Where a pair of insulating posts stands on a frame rail, the post bolts pull on thin sheet. This part lies under the sheet and spreads their pull toward the rail's legs. There are six pairs on a disconnector, so 1800 parts a year.

The rail is a folded steel channel, open downward, with a 5 mm wall. It is 80 mm wide inside, and its inner corners have a 5 mm radius. Inside, the legs reach 35 mm down. Two M16 bolts, 110 mm apart along the rail's centre line, come up through this part and the rail into the posts. Their heads, with spring washers 27 mm across, bear on it from below and should stay within the rail's depth. Along the rail there is room for 200 mm.

In a fault the posts tilt along the rail: one bolt pulls up with 6 kN while the other post presses down. The switch stands indoors.

One bolt's 6 kN would bend the rail's 5 mm top between its legs, so a thicker plate has to carry it across. I cut it by laser from 10 mm S235 and paint it.

It is 65 mm wide. The rail is flat for 70 mm between its inner corner radii, so the plate lies flat and its edges still come within 7.5 mm of the legs.

Held at its edges, the plate is bent by 6000 N x 65 / 4 mm = 98 N m. Each bolt has half of the 160 mm length, less its 17.5 mm hole: 62.5 mm. At 10 mm thick that gives about 94 MPa. The 5 mm sheet alone, over the same length, would reach four times as much, about 375 MPa, and yield.

One plate serves both bolts, with 25 mm of length beyond each centre. The corners are rounded by 8 mm.

The model, in build123d:

```python
"""Backing plate. Lies in the rail under a pair of posts, and takes the pull of their bolts in a fault out to the rail's legs."""

from build123d import *

backing_width, backing_length, backing_thick, backing_corner = 65, 160, 10, 8
post_pair = 110
foot_thread = (16, 26)
clear = {4: 4.5, 6: 6.6, 8: 9, 10: 11, 12: 13.5, 16: 17.5}

with BuildPart() as plate:
    with BuildSketch():
        RectangleRounded(backing_width, backing_length, backing_corner)
        with GridLocations(0, post_pair, 1, 2):
            Circle(clear[foot_thread[0]] / 2, mode=Mode.SUBTRACT)
    extrude(amount=backing_thick)

result = plate.part
```
